Two of these hold the electrical cabinet beside the cart's column, one high and one low; I want a single part for both places. 50 a year.

The column is 100 mm square with 16 mm corner radii. The bracket goes on its right face. Datum: the column's axis and the bracket's top edge, y positive to the front.

A horizontal strut channel bolts on with M10 at y -70 and -170. It runs 29 below the top edge on the low bracket and 79 below on the high one. The cabinet weighs 65 kg; its middle lies at y -235 and 155 mm out from the bracket's outer face. The channels are 763 mm apart.

The high bracket takes an M12 hoist ring at y -225, 22 down, for setting up the 80 kg column. The low one takes an M6 cable clamp at y 10, 63 down.

A flat plate does the job, since column face and channels are parallel. It is laser-cut from 12 mm S235, welded to the column, then drilled and tapped.

The cabinet's overhang pulls each channel outward or inward with 638 N x 155 / 763 = 130 N. That bends the plate at the column's rear edge with 24 N m, about 5 MPa over its 195 mm height. The thickness is there for the M12 thread and for stiffness.

The root ends at y 34, where the column's flat ends, so the plate beds on flat steel right up to its front edge. The weld along that edge lies on the start of the corner's round; under a 5 mm leg the face drops 16 - √(16² - 5²) = 0.8 mm, which the weld fills. The top edge runs back to y -310. The lower edge tapers from 195 mm deep at the column to 35 mm at the tip, as the load falls off. All corners have a 6 mm radius.

Both rows of 11 mm channel holes are in every plate, and so are the M12 and M6 threads, so either bracket fits either place. Two further 9 mm holes sit near the top edge.

The part in CadQuery (millimetres):

```python
"""Cabinet bracket."""

import cadquery as cq

CLEAR = {3: 3.4, 4: 4.5, 5: 5.5, 6: 6.6, 8: 9, 10: 11, 12: 13.5}
COLUMN = 100
COLUMN_R = 16
PLATE = 12
BRACKET_TOPS, BRACKET_REACH, BRACKET_DROP, BRACKET_TIP = (1097, 1910), 360, 195, 35
STRUT_Z = (1068, 1831)
STRUT_BOLT_Y = (-170, -70)
HOIST_AT, BRACKET_CLAMP, BRACKET_HOLES = (-225, -22), (10, -63), [(-260, -29), (-110, -15)]


root, tip = COLUMN / 2 - COLUMN_R, COLUMN / 2 - BRACKET_REACH
rows = [z - top for z, top in zip(STRUT_Z, BRACKET_TOPS)]

plate = (
    cq.Workplane("YZ")
    .polyline([(root, 0), (tip, 0), (tip, -BRACKET_TIP), (-COLUMN / 2, -BRACKET_DROP), (root, -BRACKET_DROP)])
    .close()
    .extrude(PLATE)
    .edges("|X")
    .fillet(6)
)

bracket = (
    plate
    .pushPoints([(y, z) for y in STRUT_BOLT_Y for z in rows])
    .circle(CLEAR[10] / 2)
    .cutBlind(PLATE)
    .pushPoints([HOIST_AT])
    .circle(12 / 2)
    .cutBlind(PLATE)
    .pushPoints(BRACKET_HOLES)
    .circle(CLEAR[8] / 2)
    .cutBlind(PLATE)
    .pushPoints([BRACKET_CLAMP])
    .circle(6 / 2)
    .cutBlind(PLATE)
)

result = bracket
```
